A six-axis robot arm needs a fixed foot between its mounting plate and the bearing of its first, vertical axis, 300 a year, for indoor use. The plate, 252 wide, has eight M12 threads on a 218 circle from 22.5 degrees and 10 mm locating pins on that circle at 0 and 180; a hose holder takes one M6 screw at radius 116, at -56 degrees. The bearing's inner ring, 141 across, rests 129 above the plate, with twelve M8 threads on a 116 circle and an 8 mm dowel at 165 degrees, cables come down its middle, a turning housing 182 across starts at 132, and the arm brings 1534 N m of tilt and 802 N m of torque.

The shape is a hollow drum with a flange below and a deck on top, so I sand cast it in A356-T6 and then turn and drill it. From solid, most of the block would become chips.

The drum is 176 across with an 8 mm wall. Tilt gives 1534000 / 169,700 = 9 MPa, so stiffness and casting set the wall, not strength. The 248 x 22 foot fits the plate and sinks the M12 heads 12.5 mm.

The housing above leaves no room for screws from the top. The 18 mm deck is therefore bolted from below, through the open drum. Twelve M8 at 13.7 kN grip 12 x 13.7 x 0.15 x 58 = 1430 N m, against 802. A 2 mm deep recess centres the bearing, and a 44 mm hole passes the cables. The top ends at 131, 1 mm short of the turning housing.

The part in FreeCAD (millimetres):

```python
"""Base."""

import math

import FreeCAD as App
import Part
from FreeCAD import Vector

PITCH = {3: 0.5, 4: 0.7, 5: 0.8, 6: 1, 8: 1.25, 10: 1.5, 12: 1.75, 14: 2, 16: 2}
TAP_DRILL = {3: 2.5, 4: 3.3, 5: 4.2, 6: 5, 8: 6.8, 10: 8.5, 12: 10.2, 14: 12, 16: 14}
CLEAR = {3: 3.4, 4: 4.5, 5: 5.5, 6: 6.6, 8: 9, 10: 11, 12: 13.5, 14: 15.5, 16: 17.5, 24: 26}
COUNTERBORE = {3: 6.5, 4: 8, 5: 9.5, 6: 11, 8: 14, 10: 17, 12: 20}
SLIP = 0.04
REAMED_SLIP = 0.03
EDGE = 0.5  # lead-in chamfer
TOP = 1100
PLATE_TOP = TOP + 57
BASE_SEAM = TOP + 189
GAP = 1  # between two links


class J40B:
    race = 141
    adapter = (138, 20, 36)
    dowel = 8
    output_screws = (8, 30, 12, 116)
    z_face = GAP + adapter[1]


RACE_OUT = 3


class BASE:
    d = 176
    foot = (248, 22)
    wall = 8
    deck_hole = 44
    bolts = (12, 30, 8, 218)
    dowel = 10
    clamp_angle = -56
    clamp_r = 116
    high = BASE_SEAM - GAP - PLATE_TOP


ORIGIN, AXIS_Z = Vector(0, 0, 0), Vector(0, 0, 1)


def circle(pcd, count, z, start=0.0):
    angles = [math.radians(start + 360 * k / count) for k in range(count)]
    return [Vector(pcd / 2 * math.cos(a), pcd / 2 * math.sin(a), z) for a in angles]


def bolt_circle(screws, z, between=False):
    return circle(screws[3], screws[2], z, 180 / screws[2] if between else 0)


def hole_shape(mouth, r, depth):
    """A drilled hole that runs along -z from the origin."""
    point = [(r, -depth), (0, -depth - r * math.tan(math.radians(31)))]
    outline = [Vector(x, 0, z) for x, z in [(0, 0), *mouth, *point, (0, 0)]]
    return Part.Face(Part.makePolygon(outline)).revolve(ORIGIN, AXIS_Z, 360)


def tapped(places, m, length):
    deep = math.ceil(length + 1.5 * PITCH[m] + 0.1)
    r = TAP_DRILL[m] / 2
    hole = hole_shape([(m / 2, 0), (m / 2, -deep), (r, -deep)], r, deep + math.ceil(2 * PITCH[m]))
    return [hole.translated(p) for p in places]


def clearance(places, m, wall, sunk=0):
    r, head = CLEAR[m] / 2, COUNTERBORE[m] / 2
    mouth = [(head, 0), (head, -sunk), (r, -sunk)] if sunk else [(r, 0)]
    hole = hole_shape(mouth, r, wall + 0.5)
    return [hole.translated(p) for p in places]


def reamed(places, d, depth, slip=False):
    r = (d + REAMED_SLIP * slip) / 2
    hole = hole_shape([(r, 0)], r, depth)
    return [hole.translated(p) for p in places]


def half_section(*corners):
    """The half section of a round piece from its square corners: (diameter, z), with a chamfer as a third number or a radius as a fourth."""
    outline = [Vector(c[0] / 2, 0, c[1]) for c in corners]
    cuts = []
    for i, (c, at) in enumerate(zip(corners, outline)):
        back = (outline[i - 1] - at).normalize()
        ahead = (outline[(i + 1) % len(outline)] - at).normalize()
        size = max(c[2:], default=0)
        middle = at + (back + ahead) * (size * (1 - math.sqrt(0.5)))
        cuts.append((at + back * size, middle, at + ahead * size))
    edges = []
    for i, (c, (start, middle, end)) in enumerate(zip(corners, cuts)):
        edges.append(Part.LineSegment(cuts[i - 1][2], start).toShape())
        if len(c) > 3:
            edges.append(Part.Arc(start, middle, end).toShape())
        elif len(c) > 2:
            edges.append(Part.LineSegment(start, end).toShape())
    return Part.Face(Part.Wire(edges))


def base_section():
    """Its deck is bolted from below to the inner ring of axis 1"""
    (foot, t), inside, pilot, top = BASE.foot, BASE.d - 2 * BASE.wall, J40B.race + SLIP, BASE.high
    ring, deck = top + GAP - RACE_OUT, top + GAP - J40B.z_face
    return half_section((inside, 0, 1), (foot, 0, 1), (foot, t, 2), (BASE.d, t, 0, 5), (BASE.d, top, EDGE), (pilot, top, 0.3), (pilot, ring),
                        (BASE.deck_hole, ring, 1), (BASE.deck_hole, deck), (inside, deck, 0, 8))


def base_dowels(z):
    return circle(BASE.bolts[3], 2, z)


def base_holes():
    t, j, deck = BASE.foot[1], J40B, J40B.z_face - RACE_OUT
    ring = BASE.high + GAP - RACE_OUT
    return [
        # foot bolts
        *clearance(bolt_circle(BASE.bolts, t, between=True), BASE.bolts[0], t, 12.5),
        # dowels
        *reamed(base_dowels(t), BASE.dowel, t + 1, slip=True),
        # hose clamp
        *tapped(circle(2 * BASE.clamp_r, 1, t, start=BASE.clamp_angle), 6, 10),
        # bearing screws
        *clearance(bolt_circle(j.output_screws, ring), j.output_screws[0], deck),
        # bearing dowel
        *reamed(circle(j.output_screws[3], 1, ring, start=180 - 180 / j.output_screws[2]), j.dowel, deck + 1, slip=True),
    ]


def make_base():
    return base_section().revolve(ORIGIN, AXIS_Z, 360).cut(base_holes())


result = make_base()
Part.show(result)
```
